In the spring balancer of a robot arm, this rod pulls a spring plate toward an eye on the arm with up to 37 kN, sliding 210 mm back and forth through a greased bronze bush and a wiper, both for a 40 mm rod, in a dusty and wet hall. Taking the eye's end face as zero, the eye has an M30 × 1.5 thread 39 mm deep and a 7 mm lock nut against its face; the plate's front face lies at 553 mm, followed by 32 mm of the same thread and a 24 mm deep recess that must hold a second lock nut and the rod's end. We need 200 a year.

The pull is pure tension that rises and falls with each arm move, and the surface has to survive grit at the wiper. I turn the rod from 42CrMo4 bar, grind it and hard-chrome the sliding length.

That length is 39.95 mm in diameter, a running fit in the 40 mm bush. At each end the rod steps down to M30 × 1.5 behind a 27.6 mm relief, which lets the threading tool run out. The relief is the weakest section: 37,000 / 598 = 62 MPa.

The front thread is 44 mm long: 36 mm in the eye, then the lock nut. At the rear the step from 40 mm sets the plate's place. The springs push the plate away from that step, so its thread and nut carry the load. The rod ends 8 mm into the recess, 1 mm beyond the nut. Overall length is 629 mm.

A sharp front edge on the 40 mm length would cut the wiper's lip as the rod goes through. So it has a lead-in 3 mm long at 15° to the axis, down to 38.3 mm, which in use stays at least 3 mm in front of the wiper. The rear edge has a 0.5 mm chamfer. Both are turned before chroming.

The part in OpenSCAD (millimetres):

```openscad
// Balancer rod. z = 0 is its front end, 36 mm inside the eye: the eye's end face lies at z = 36, the plate's front face at z = 589.

$fn = 96;

LEAD_IN = 0.5;

ROD_D = 40;
ROD_THREAD = 30;
GROOVE_D = 27.6;
WIPER_LEAD = [3, 15];  // length, and angle to the axis, of the cone that spreads the wiper's lip

// Where the steps end along z
thread_end = 44;
front = 48;
rear = 589;
groove_end = 593;
length = 629;

slide = ROD_D - 0.05;
r = slide / 2;
thread_r = ROD_THREAD / 2;
groove_r = GROOVE_D / 2;
long = WIPER_LEAD[0];
slope = tan(WIPER_LEAD[1]);

rotate_extrude()
    polygon([
        [0, 0],
        // Front thread
        [thread_r - LEAD_IN, 0],
        [thread_r, LEAD_IN],
        [thread_r, thread_end],
        [groove_r, thread_end],
        [groove_r, front],
        // The sliding length: a lead-in at its front, a chamfer at its rear
        [r - long * slope, front],
        [r, front + long],
        [r, rear - LEAD_IN],
        [r - LEAD_IN, rear],
        [groove_r, rear],
        [groove_r, groove_end],
        // Rear thread
        [thread_r, groove_end],
        [thread_r, length - LEAD_IN],
        [thread_r - LEAD_IN, length],
        [0, length]
    ]);
```
